- Holds the thigh cuff of a walking exoskeleton to the leg's structure.
- Datum: the structure's flat inner face, at the bracket's mid-height.
- Structure: two tapped M5 holes at datum height, 14 mm ahead of and behind the centre.
- Cuff shell: 3 mm sheet, outer radius 96 mm, centred on the thigh 136 mm inboard. It wraps from just ahead of the outer side round to the rear.
- Shell holes for M4 screws, put in from the thigh's side: two at the outermost point, 7 mm above and below the datum; one each at 36° and 68° toward the rear.
- Load: 500 N forward or backward through the thigh's centre, reversing at each step.
- Must serve either leg. Four a year.

The load acts 136 mm from the mounting face, so the bracket has to resist 500 × 0.136 = 68 N m of twist and keep a thin shell in shape behind the thigh. I mill post and rib as one piece of 7075-T6, 24 mm high.

The post is 44 mm wide. Its two M5 screws sit in deep counterbores on an 8 mm foot, so short screws do. The loaded one pulls with about 68 / 0.036 = 1.9 kN.

From the post a 16 mm rib follows the shell's 96 mm radius round to 74°, past the last screw. Just beyond the 8 mm fillet at its root, 500 N on a 100 mm lever gives about 50 MPa, with no help counted from the shell. The tapped hole at 36° leaves 20 mm of the height and sees as much, 500 × 84 / 853 = 49 MPa, which its edge raises 2.3 times, to about 115 MPa. Reversed at each step, 7075-T6 bears only about 160 MPa. That sets the thickness: an 8 mm rib would see some 400 MPa at the hole's edge, and crack.

The shell's screws go into tapped holes: blind in the post, through in the rib. The piece is alike above and below its middle, so turning it over makes it fit the other leg.

The model, in CadQuery:

```python
"""Cuff bracket. A post, and a rib that backs the shell behind the thigh.
Drawn for a left leg: x points outward, y to the rear and z up. The origin is in the middle of the 12 mm structure, so the datum face lies at x = -6."""

import math
import cadquery as cq

PITCH = {2.5: 0.45, 3: 0.5, 4: 0.7, 5: 0.8, 6: 1, 8: 1.25, 12: 1.75}
CLEARANCE = {2.5: 2.9, 3: 3.4, 4: 4.5, 5: 5.5, 6: 6.6}
CAP_HEAD = {2.5: (4.5, 2), 3: (5.5, 2.5), 4: (7, 3), 5: (8.5, 4), 6: (10, 5)}  # diameter, key
SLIDE_T = 12
CUFF_X = -142
CUFF_R = 88
LAYER_T = 5
SHELL_T = 3
PAD_T = 2 * LAYER_T  # a face and a lining of spacer fabric, sewn together
CUFF_BRACKET_H = 24
CUFF_POST_W = 44
CUFF_FOOT_T = 8
CUFF_FOOT_SCREW = 14
CUFF_SHELL_SCREW = 7
CUFF_RIB_T, CUFF_RIB_END, CUFF_RIB_SCREWS = 16, 74, (36, 68)  # behind the thigh; degrees


def polar(r, angle):
    return r * math.cos(math.radians(angle)), r * math.sin(math.radians(angle))


def bore(level, points, d, depth):
    """Cylinders that run outward along x from that level; points give y and z."""
    return cq.Workplane("YZ", origin=(level, 0, 0)).pushPoints(points).circle(d / 2).extrude(depth)


CUFF_FOOT_SCREWS = [(s * CUFF_FOOT_SCREW, 0) for s in (1, -1)]
CUFF_SHELL_SCREWS = [(0, s * CUFF_SHELL_SCREW) for s in (1, -1)]
SHELL_R = CUFF_R + (PAD_T + SHELL_T) / 2
RIB_R = SHELL_R + SHELL_T / 2

foot, nose = -SLIDE_T / 2 - CUFF_FOOT_T, CUFF_X + RIB_R
rib_outer = RIB_R + CUFF_RIB_T
side = CUFF_POST_W / 2
datum = -SLIDE_T / 2 - CUFF_X  # from the middle of the thigh
rib_start = math.degrees(math.asin(side / rib_outer))  # where the rib leaves the post
post_end = -math.degrees(math.asin(side / RIB_R))

# The outline is drawn from the middle of the thigh
bracket = (
    cq.Workplane("XY", origin=(CUFF_X, 0, -CUFF_BRACKET_H / 2))
    .moveTo(datum, -side)
    .lineTo(datum, side)
    .lineTo(*polar(rib_outer, rib_start))
    .threePointArc(polar(rib_outer, (rib_start + CUFF_RIB_END) / 2), polar(rib_outer, CUFF_RIB_END))
    .lineTo(*polar(RIB_R, CUFF_RIB_END))
    .threePointArc(polar(RIB_R, (CUFF_RIB_END + post_end) / 2), polar(RIB_R, post_end))
    .close()
    .extrude(CUFF_BRACKET_H)
)
inside_corner = (CUFF_X + polar(rib_outer, rib_start)[0], side, 0)
bracket = bracket.edges("|Z").edges(cq.selectors.NearestToPointSelector(inside_corner)).fillet(8)

bracket = (
    bracket
    .cut(bore(nose - 6, CUFF_FOOT_SCREWS, CAP_HEAD[5][0] + 1, foot - nose + 6))
    .cut(bore(foot, CUFF_FOOT_SCREWS, CLEARANCE[5], CUFF_FOOT_T))
    .cut(bore(nose - 1, CUFF_SHELL_SCREWS, 4, 12))
    .cut(bore(nose - 1, CUFF_SHELL_SCREWS, 4 - PITCH[4], 12 + 3 * PITCH[4]))
)
for a in CUFF_RIB_SCREWS:
    screw = bore(RIB_R - 1, [(0, 0)], 4, CUFF_RIB_T + 2)
    bracket = bracket.cut(screw.rotate((0, 0, 0), (0, 0, 1), a).translate((CUFF_X, 0, 0)))

result = bracket
```
